At the foot of a hollow spindle, this block takes air and any liquid from the turning shaft into a fixed hose. Depths are from the underside of the motor's end cap, which has a 45.96 spigot 2 high and four tapped M4 holes on a 57 circle at 45°. The 8 mm shaft ends at 27. Round it is an encoder: its disc is 25.4 across with a hub down to 15, and its reader is 26 wide, reaches 30 to the front and ends at 14.5 with its screws. A shaft seal 8 × 22 × 7 separates encoder and vacuum. The hose leaves to the rear at depth 33, through a G1/8 fitting. The machine's base lies at 47, and the block must come out downward through a 72 opening, with a tail 40 wide to the rear that passes the fitting, which reaches 39 from the axis. Vacuum reaches 87 kPa; acetone and resist pass. 200 a year.

The seal has to run true to the shaft, so its bore and the register on the end cap are turned in one chucking, from 6061 that is then anodised.

The upper part is 68 across, which passes the 72 opening, and 23 deep. Four M4 screws go up through it and are reached from below. Inside, a chamber 46 across and 17 deep clears the encoder's hub by 2. A window 28 wide at the front lets the reader and its wires out.

Below that the block narrows to 40 and ends at 42, 5 above the base. The seal sits from 17 to 24, over a 12 mm plenum.

The port is on a flat 18 from the axis, so the fitting's O-ring seals on a plane. The plenum's floor, at 35.5, lies 0.5 above the bottom of the 6 mm outlet bore, so liquid runs out and none stays under the shaft.

The part in CadQuery (millimetres):

```python
"""Vacuum block."""

import math
import cadquery as cq

G18 = 9.73  # ISO 228 G1/8, major diameter
FINE = 16  # M16 x 1
CUP_THREAD = 52  # M52 x 1.5
PITCH = {2.5: 0.45, 3: 0.5, 4: 0.7, 5: 0.8, 6: 1, G18: 0.907, FINE: 1, CUP_THREAD: 1.5}
TAP_DRILL = {2.5: 2.05, 3: 2.5, 4: 3.3, 5: 4.2, 6: 5, G18: 8.8, FINE: 15, CUP_THREAD: 50.5}
CLEAR = {2.5: 2.9, 3: 3.4, 4: 4.5, 5: 5.5, FINE: 16.4}
DRILL_POINT = 118
BREAK = 0.5  # chamfer on machined edges

MOTOR_D = 68
MOTOR_PCD = 57
BLOCK_H, BLOCK_FLANGE_H, BLOCK_BOSS_D, BLOCK_FLAT = 42, 23, 40, 18
CHAMBER_D, CHAMBER_H, CHAMBER_WINDOW = 46, 17, 28  # room for the encoder
LIP_SEAL_D, LIP_SEAL_W = 22, 7  # ISO 6194 size 8 x 22 x 7
PLENUM_D, BLOCK_PORT_DROP, PORT_THREAD = 12, 33, 8
PLENUM_DEPTH = BLOCK_PORT_DROP + 2.5  # its floor lies over the bottom of the outlet's bore, so that it runs dry
BLOCK_BORES = [(CHAMBER_D, -CHAMBER_H), (LIP_SEAL_D, -CHAMBER_H - LIP_SEAL_W), (PLENUM_D, -PLENUM_DEPTH)]
HOSE_BORE = 6


def drilled(d, depth):
    """What a drill takes away, down from z = 0, with its point."""
    point = d / 2 / math.tan(math.radians(DRILL_POINT / 2))
    return (
        cq.Workplane("XZ")
        .polyline([(0, 0), (d / 2, 0), (d / 2, -depth), (0, -depth - point)])
        .close()
        .revolve(360, (0, 0, 0), (0, 1, 0))
    )


def tapped(d, depth):
    """A blind tapped hole, down from z = 0, drilled three pitches deeper than its thread."""
    core = drilled(TAP_DRILL[d], depth + 3 * PITCH[d])
    return cq.Workplane("XY").circle(d / 2).extrude(-depth).union(core)


def rims(part, d):
    """A turned part's circular edges of one diameter, from the lowest up."""
    return (
        part.edges("%CIRCLE")
        .filter(lambda edge: math.isclose(edge.radius(), d / 2))
        .sort(lambda edge: edge.Center().z)
    )


boss = cq.Workplane("XY").circle(BLOCK_BOSS_D / 2).extrude(-BLOCK_H).faces("<Z").edges().chamfer(BREAK)
block = (
    cq.Workplane("XY")
    .circle(MOTOR_D / 2)
    .extrude(-BLOCK_FLANGE_H)
    .edges("%CIRCLE")
    .chamfer(BREAK)
    .union(boss)
)

for d, floor in BLOCK_BORES:
    block = block.cut(cq.Workplane("XY").circle(d / 2).extrude(floor))
    block = rims(block, d)[-1].chamfer(BREAK)

window = cq.Workplane("XY").box(CHAMBER_WINDOW, MOTOR_D / 2 + 2, CHAMBER_H, centered=(True, True, False))
block = block.cut(window.translate((0, -MOTOR_D / 2, -CHAMBER_H)))

screws = cq.Workplane("XY").polarArray(MOTOR_PCD / 2, 45, 360, 4).circle(CLEAR[4] / 2).extrude(-BLOCK_H)
block = block.cut(screws)

# ISO 228 G1/8, on a flat
flat = cq.Workplane("XY").box(
    BLOCK_BOSS_D, BLOCK_BOSS_D, 2 * (BLOCK_H - BLOCK_PORT_DROP), centered=(True, False, True)
)
block = block.cut(flat.translate((0, BLOCK_FLAT, -BLOCK_PORT_DROP)))
port, outlet = tapped(G18, PORT_THREAD), drilled(HOSE_BORE, BLOCK_FLAT)
for tool in (port, outlet):
    block = block.cut(tool.rotate((0, 0, 0), (1, 0, 0), -90).translate((0, BLOCK_FLAT, -BLOCK_PORT_DROP)))

result = block
```
